In a servo's gearbox this pinion takes the torque of the first reduction wheel and passes it to the second. It spins on a fixed, hardened 2 mm pin at up to 3,700 rpm, greased, and carries 21 mN m at motor stall.

Measure from its lower face. The first wheel, 1.2 mm thick with a 3.0 mm bore, is pressed on at heights 0 to 1.2 mm. The driven wheel stands 9.6 mm away and occupies heights 4.4 to 5.6 mm. It has 52 teeth of module 0.3, pressure angle 20 degrees, profile shift -0.4, and the ratio is 52 to 12. Another gear turns on the same pin, its underside at 5.85 mm, and may rest on this one.

Quantity: 20,000 a year. The price is tight.

At 21 mN m the teeth carry 21 / 1.8 = 12 N, so unhardened free-cutting steel is enough. It is turned and reamed from bar, then hobbed.

Twelve teeth need a profile shift to avoid undercut. I use +0.4, which also matches the wheel's -0.4 at the standard 9.6 mm centre distance. The teeth start at 1.2 mm and run to the top at 5.8 mm. They cover the driven wheel's whole face, and the top forms a rest for the gear above, with 0.05 mm of float.

The wheel sits on a knurled seat of 3.03 mm, a 0.03 mm press, up against the ends of the teeth. The seat's wall is only about half a millimetre, so the press squeezes the bore inward. The running bore is 2.03 mm, but under the seat it is opened to 2.1 mm. Without this relief the press could take up the 0.03 mm clearance and bind the pinion on its pin.

The model, in CadQuery:

```python
"""First pinion."""

from math import acos, cos, degrees, pi, radians, sin, tan
import cadquery as cq

FINE = 0.3
PRESSURE_ANGLE = 20
SHIFT = 0.4
BACKLASH = 0.03
PINION_TEETH = 12
PIN_BORE = 2.03
PIN_RELIEF = 2.1
PRESS = 0.03
EDGE = 0.15
WHEEL_T = 1.2
WHEEL_BORE = 3
FIRST_L = 5.8


def level(z):
    return cq.Workplane("XY").workplane(offset=z)


def polar(r, angle):
    return r * cos(radians(angle)), r * sin(radians(angle))


def tip_diameter(module, teeth, shift):
    return module * (teeth + 2 + 2 * shift)


def gear_outline(plane, module, teeth, shift):
    """Involute spur teeth, the first on +X."""
    alpha = radians(PRESSURE_ANGLE)
    pitch, tip = module * teeth / 2, tip_diameter(module, teeth, shift) / 2
    base, root = pitch * cos(alpha), tip - 2.25 * module
    start = max(base, root)
    middle = (start + tip) / 2
    thickness = module * (pi / 2 + 2 * shift * tan(alpha)) - BACKLASH

    def half(r):
        roll = acos(min(base / r, 1))
        return degrees(thickness / (2 * pitch) + tan(alpha) - alpha - tan(roll) + roll)

    step = 360 / teeth
    outline = plane.moveTo(*polar(root, -half(root)))
    for k in range(teeth):
        a = k * step
        if root < start:
            outline = outline.lineTo(*polar(start, a - half(start)))
        outline = (
            outline
            .threePointArc(polar(middle, a - half(middle)), polar(tip, a - half(tip)))
            .threePointArc(polar(tip, a), polar(tip, a + half(tip)))
            .threePointArc(polar(middle, a + half(middle)), polar(start, a + half(start)))
        )
        if root < start:
            outline = outline.lineTo(*polar(root, a + half(root)))
        outline = outline.threePointArc(
            polar(root, a + step / 2), polar(root, a + step - half(root))
        )
    return outline.close()


module = FINE
length = FIRST_L
seat = WHEEL_T
wheel_bore = WHEEL_BORE

r = (wheel_bore + PRESS) / 2
teeth = gear_outline(level(seat), module, PINION_TEETH, SHIFT).extrude(length - seat)

# The wheel presses its seat in: a thin one is relieved inside
result = (
    cq.Workplane("XY")
    .circle(r)
    .extrude(seat)
    .faces("<Z")
    .chamfer(EDGE)
    .union(teeth)
    .faces("<Z")
    .workplane(origin=(0, 0, 0))
    .cboreHole(PIN_BORE, PIN_RELIEF, seat)
)
```
